Locking rods run up and down the inside of a cabinet door from a central drive to the door's ends; four per cabinet make 6,000 a year. Lengths are from the rivet that joins rod and drive link, depths from the door's outer face.

The 3 mm rivet has heads 1.8 mm high. The link's near face is at depth 5.9, and the door's sheet reaches 1.2. Two guides, 28 mm long and centred at 51 and 651 mm, hold the rod at depth 4.7 in a 6.4 mm passage. At 771 mm the door's edge is folded inward to depth 20. The rod must end there with a plastic tip, 12 mm thick, on an axis at depth 29.8; the tip has an M6 thread 12 mm deep and starts at 758 mm. The rod slides 18.9 mm toward the drive, and carries 50 N along its length and 20 N across the tip, acting at 762 mm.

One piece of round steel can do everything here if each end is formed. Mild steel S235, 5.9 mm thick, fits the guides with 0.25 mm all round and takes the M6 thread directly.

At the drive, the end is flattened to 2.4 mm over 16 mm. Its upper face then meets the link, and the rivet's lower head clears the door's sheet by 0.5 mm. The eye is 3.1 mm.

Near the far end the rod steps 25 mm inward at 45 degrees, between 711 and 736 mm, to lift the tip over the door's folded edge. The bends have a 10 mm radius. With the rod withdrawn, the first bend still stops 23 mm short of the outer guide.

Across the tip, 20 N acts 97 mm beyond that guide: 20 x 97 / 20 mm³ = 97 MPa. The step adds 50 x 25 / 20 = 62 MPa. Together they stay below the yield of 235. Zinc plating protects the sliding surface.

CAD program (FreeCAD, mm):

```python
"""Rod. Along y from the rivet in its flattened eye; the far end is threaded M6.

z runs inward from the rod's axis at the eye, which lies at depth 4.7.
"""

from math import cos, radians, sin, tan
import FreeCAD as App
import Part
from FreeCAD import Vector

PAN_T = 1.52
DOOR_REBATE = 22
ROD_D, ROD_Z, ROD_JOINT, ROD_FLAT, ROD_EYE, RIVET_D = 5.9, 4.7, 175, 16, 7, 3
ROD_CRANK, ROD_END, ROD_BEND, ROD_ANGLE = 886, 945, 10, 45
TIP_D = 12
TIP_Z = DOOR_REBATE + PAN_T + TIP_D / 2 + 0.3
ROD_RISE = TIP_Z - ROD_Z

start, crank, neck = -ROD_EYE, ROD_CRANK - ROD_JOINT, ROD_FLAT - ROD_EYE + 1.2 * ROD_D
flat = start + ROD_FLAT
crank_end = crank + ROD_RISE / tan(radians(ROD_ANGLE))

# each bend starts and ends this far from its corner
setback = ROD_BEND * tan(radians(ROD_ANGLE) / 2)
dy, dz = setback * cos(radians(ROD_ANGLE)), setback * sin(radians(ROD_ANGLE))

# the middle of each bend, from its end on the level part of the rod
mid_y = ROD_BEND * sin(radians(ROD_ANGLE) / 2)
mid_z = ROD_BEND * (1 - cos(radians(ROD_ANGLE) / 2))

p1 = Vector(0, neck, 0)
p2 = Vector(0, crank - setback, 0)
p3 = Vector(0, crank + dy, dz)
p4 = Vector(0, crank_end - dy, ROD_RISE - dz)
p5 = Vector(0, crank_end + setback, ROD_RISE)
p6 = Vector(0, ROD_END - ROD_JOINT, ROD_RISE)
path = Part.Wire([
    Part.LineSegment(p1, p2).toShape(),
    Part.Arc(p2, p2 + Vector(0, mid_y, mid_z), p3).toShape(),
    Part.LineSegment(p3, p4).toShape(),
    Part.Arc(p4, p5 - Vector(0, mid_y, mid_z), p5).toShape(),
    Part.LineSegment(p5, p6).toShape(),
])
round_section = Part.Wire(Part.makeCircle(ROD_D / 2))
round_section.Placement = App.Placement(p1, App.Rotation(Vector(1, 0, 0), 90))
rod = path.makePipeShell([round_section], True, False)

x, z = 1.96 * ROD_D / 2, 0.4 * ROD_D / 2
flat_section = Part.makePolygon([
    Vector(-x, flat, -z),
    Vector(x, flat, -z),
    Vector(x, flat, z),
    Vector(-x, flat, z),
    Vector(-x, flat, -z),
])
transition = Part.makeLoft([round_section, flat_section], True)
eye = Part.Face(flat_section).extrude(Vector(0, -ROD_FLAT, 0))
rivet_hole = Part.makeCylinder((RIVET_D + 0.1) / 2, ROD_D, Vector(0, 0, -ROD_D / 2))

result = rod.fuse(transition).fuse(eye).cut(rivet_hole).removeSplitter()
Part.show(result)
```
